This part is the bottom cross member of a robot's moving lift stage, and it takes the pull of the lift chain. Positions run sideways from its middle.

- It fits between two upright tubes whose inner faces are 243 mm apart.
- It lies on a sole plate 50 mm wide, with 4.1 mm holes 15 mm either side of the centre line, at ±62 and ±100 mm. Rivets in these holes are all that holds it; the sole is screwed to the uprights' lower ends at ±131 mm.
- A chain clamp sits on its rear face, 25 mm behind the centre line and 12.5 mm above the sole. Its M5 threads are at −25.4 and +12.7 mm.
- The M5 bolt of a cord sheave passes through from front to rear at +64.5 mm, at the same height.
- The carriage comes down on 4 mm rubber pads on its top, at ±103 mm, and stops 29 mm above the sole.
- The chain pulls up with 834 N at most, 16 mm behind the rear face.
- One is needed a year, for indoor use.

The chain pulls near the middle of a light beam that also has to take bolts from front to rear. I use 50 x 25 x 2 mm 6061 tube, sawn to 243 mm and drilled wall by wall. Laid flat, it is 25 mm high and leaves room for the 4 mm pads.

As a beam over about 262 mm it sees 834 × 262 / 4 = 54.6 N m. With a section modulus of 2,370 mm³ that is 23 MPa, which is low for 6061-T6.

The chain pulls 41 mm behind the centre line, so it also twists the bar with 834 × 41 = 34.2 N m. The tube takes that at under 8 MPa of shear. The weak spot is the rivets, which alone hold the bar down. It tips over its front lower edge, 66 mm from the chain and 40 mm from the rear rivets, and pulls on these with 834 × 66 / 40 = 1,376 N. The two outer ones take most of it, up to 690 N each, and more as the sole bends. Aluminium blind rivets of 4 mm hold only about 1.2 kN, which leaves too little, so all eight must be steel ones of the same size, which hold about 2 kN.

Bolts straight through a hollow tube would draw its walls in. The three bolt holes are therefore 5.2 mm in the front wall and 10.2 mm in the rear wall, so that crush sleeves drop in from behind and stand on the front wall. Eight 4.1 mm holes in the lower wall take the sole's rivets. A row of 14 spare holes at 12.7 mm pitch runs through front and rear.

The model, in CadQuery:

```python
"""Stage bar, along z from its middle: x looks to the rear and y up, and the brief's positive positions lie toward -z."""

import math
import cadquery as cq

TUBE_W, TUBE_H = 50, 25
WALL = 2
PITCH = 12.7  # hole grid of the tubes
RIVET_HOLE = 4.1
BOLT_HOLE = 5.2
SLEEVE_HOLE = 10.2
SHEAVE_PITCH_R = 13
GAP = 6  # between nested tubes
UPRIGHT_U = 165
STAGE_U = UPRIGHT_U - TUBE_H - GAP
CLAMP_SCREWS = [(-2 * PITCH, 0), (PITCH, 0)]
BAR_L = 2 * STAGE_U - TUBE_H
BAR_RIVETS = [(s * 15, u) for s in (-1, 1) for u in (-100, -62, 62, 100)]
CORD_U = 77.5
RETURN_U = CORD_U - SHEAVE_PITCH_R


def grid(columns, first, count, but=()):
    """Holes at the tubes' pitch, leaving out those that would run into others."""
    return [p for p in ((c, first + k * PITCH) for c in columns for k in range(count)) if all(math.dist(p, q) > 9 for q in but)]


def drill(points, diameter, plane, both=False):
    """Round cutters from the middle of the tube outwards, along the plane's normal or both ways."""
    return cq.Workplane(plane).pushPoints(points).circle(diameter / 2).extrude(100, both=both)


BAR_BOLTS = [u for u, _ in CLAMP_SCREWS]

bolts = [(0, -u) for u in BAR_BOLTS + [RETURN_U]]
tube = (
    cq.Workplane("XY", origin=(0, 0, -BAR_L / 2))
    .rect(TUBE_W, TUBE_H)
    .rect(TUBE_W - 2 * WALL, TUBE_H - 2 * WALL)
    .extrude(BAR_L)
    .cut(drill(grid([0], -8 * PITCH, 17, bolts), RIVET_HOLE, "YZ", both=True))
    .cut(drill(bolts, BOLT_HOLE, "YZ", both=True))
    .cut(drill(bolts, SLEEVE_HOLE, "YZ"))
    .cut(drill(BAR_RIVETS, RIVET_HOLE, "XZ"))
)

result = tube
```
